- The axle on which the hand grip of a small crank spins. It also keeps the grip on. Datum: the arm's outer face.
- The plastic arm is 6.5 mm thick and 8 mm wide here. The pin must sit fast in it and not stand out behind.
- The grip's bearing sleeve is 14 mm long and 7.6 mm outside, and needs 0.3 mm of play at each end. Beyond the sleeve the grip is hollow, about 13 mm wide and 14 mm deep.
- Holes in arm and grip will be made to suit.
- A hand may push with 50 N, at worst at the grip's outer end, 28 mm from the arm.
- Rain and dust; 50,000 a year.

The pin is a cantilever, so bending sets its diameter. At worst it carries 50 N × 28.3 mm ≈ 1,415 N mm. A 4 mm shank has a section modulus of 6.3 mm³ and sees about 225 MPa, which cold-worked low-carbon steel takes. A 3 mm shank would see over 500 MPa. In the 8 mm wide arm, 4 mm still leaves 2 mm of plastic on each side.

The length adds up: 6.5 mm in the arm, 14 mm of bearing and twice 0.3 mm of play make 21.1 mm, so the end comes flush with the arm's back.

A head 7 mm across and 1.5 mm thick holds the grip by its sleeve and disappears in the hollow. Such a small head on a plain shank suits cold heading, with hardly any waste. The end is chamfered by 0.4 mm to start it in the arm's hole, where a rolled knurl grips. Zinc plating protects it from rain.

The part in CadQuery (millimetres):

```python
"""Grip pin. Head below z = 0, shank above; the arm's outer face, the datum, lies at z = 14.6, and the arm above it.
The shank is drawn plain; its rolled knurl belongs where it sits in the arm."""

import cadquery as cq

PIN_CHAMFER = 0.4
GRIP_PLAY = 0.3
GRIP_PIN_D, GRIP_PIN_HEAD_D, GRIP_PIN_HEAD_H, GRIP_PIN_SEAT, GRIP_BEARING = 4, 7, 1.5, 6.5, 14
GRIP_PIN_L = GRIP_PIN_SEAT + GRIP_BEARING + 2 * GRIP_PLAY

shank = (
    cq.Workplane("XY")
    .circle(GRIP_PIN_D / 2)
    .extrude(GRIP_PIN_L)
    .faces(">Z")
    .edges()
    .chamfer(PIN_CHAMFER)
)
head = (
    cq.Workplane("XY")
    .circle(GRIP_PIN_HEAD_D / 2)
    .extrude(-GRIP_PIN_HEAD_H)
    .faces("<Z")
    .edges()
    .chamfer(PIN_CHAMFER)
)

result = shank.union(head)
```
